A robot's screen housing is a plastic moulding whose hollow neck stands on an aluminium column. People lean on the screen, and the neck's 4 mm floor would bend round its screws. This part, inside the neck, prevents that.

Datum: the column's centre line and flat rear face, forwards positive.
- Column top: M6 threads at (±82, 13) and (0, 36).
- Cables rise through two 24 mm holes in the plastic floor at (±40, 22) and must not chafe.
- Floor inside the neck: 188 mm wide, from 3.2 to 43.8 mm forwards.
- Load: 200 N backwards, 182 mm above the column's top.
- Dry indoor air; 400 a year.

A push of 200 N at 182 mm is 36 N m. It pivots on the neck's rear edge, so the front screw takes most: 36,400 x 36 / (36² + 2 x 13²) = 800 N. Under a screw head alone, the plastic would carry that on a ring less than 2 mm wide.

The plate spreads it over the whole floor. At 186 x 39 mm it reaches almost to the neck's walls, where the load comes down. It is 4.76 mm mild steel. Its weakest sections are those beside the cable holes, where only 13 mm of width is left; their strength is to be tested.

The cable holes are 26 mm, 2 mm more than those in the floor, so a cable that rises straight touches the plastic rim and not the steel. But the steel stands back only 1 mm over its height of 4.76 mm: a cable that leans more than 12° on its way to the screen would chafe on a square upper edge. So the cable holes are rounded to a 1 mm radius, on both edges since the plate also fits upside down. This takes 3% off the bending strength of the sections beside them. The plate is laser-cut, rounded at those edges, tumbled to take off burrs, and zinc plated.

The model, in OpenSCAD:

```openscad
// Neck plate. It clamps the neck's floor out to its walls, so that a push on the head doesn't bend the plastic.

$fn = 96;

CLEAR_6 = 6.6;  // M6 clearance hole, ISO 273 medium
HEAD_PORTS = [[-82, 13], [82, 13], [0, 36]];  // screw ports
DUCT_X = 40;
DUCT_Y = 22;
DUCT_D = 24;
DUCT_EDGE_R = 1;  // leaning cables touch the cable holes' edges
NECK_PLATE_W = 186;
NECK_PLATE_L = 39;
NECK_PLATE_Y = 23.5;
NECK_PLATE_T = 4.76;
CORNER_R = 4;
eps = 0.01;

module holes(points, d) {
    for (p = points)
        translate(p) circle(d = d);
}

// a hole through a plate of thickness t, flared to round both of its edges
module rounded_hole(d, t, r) {
    x = d / 2 + r;
    rotate_extrude()
        polygon(concat(
            [[0, -eps], [x, -eps]],
            [for (a = [270:-7.5:180]) [x + r * cos(a), r + r * sin(a)]],
            [for (a = [180:-7.5:90]) [x + r * cos(a), t - r + r * sin(a)]],
            [[x, t + eps], [0, t + eps]]
        ));
}

difference() {
    linear_extrude(NECK_PLATE_T)
        difference() {
            translate([0, NECK_PLATE_Y])
                offset(r = CORNER_R)
                    square([NECK_PLATE_W - 2 * CORNER_R, NECK_PLATE_L - 2 * CORNER_R], center = true);
            holes(HEAD_PORTS, CLEAR_6);
        }
    // both faces: the plate also fits upside down
    for (x = [-DUCT_X, DUCT_X])
        translate([x, DUCT_Y, 0])
            rounded_hole(DUCT_D + 2, NECK_PLATE_T, DUCT_EDGE_R);
}
```
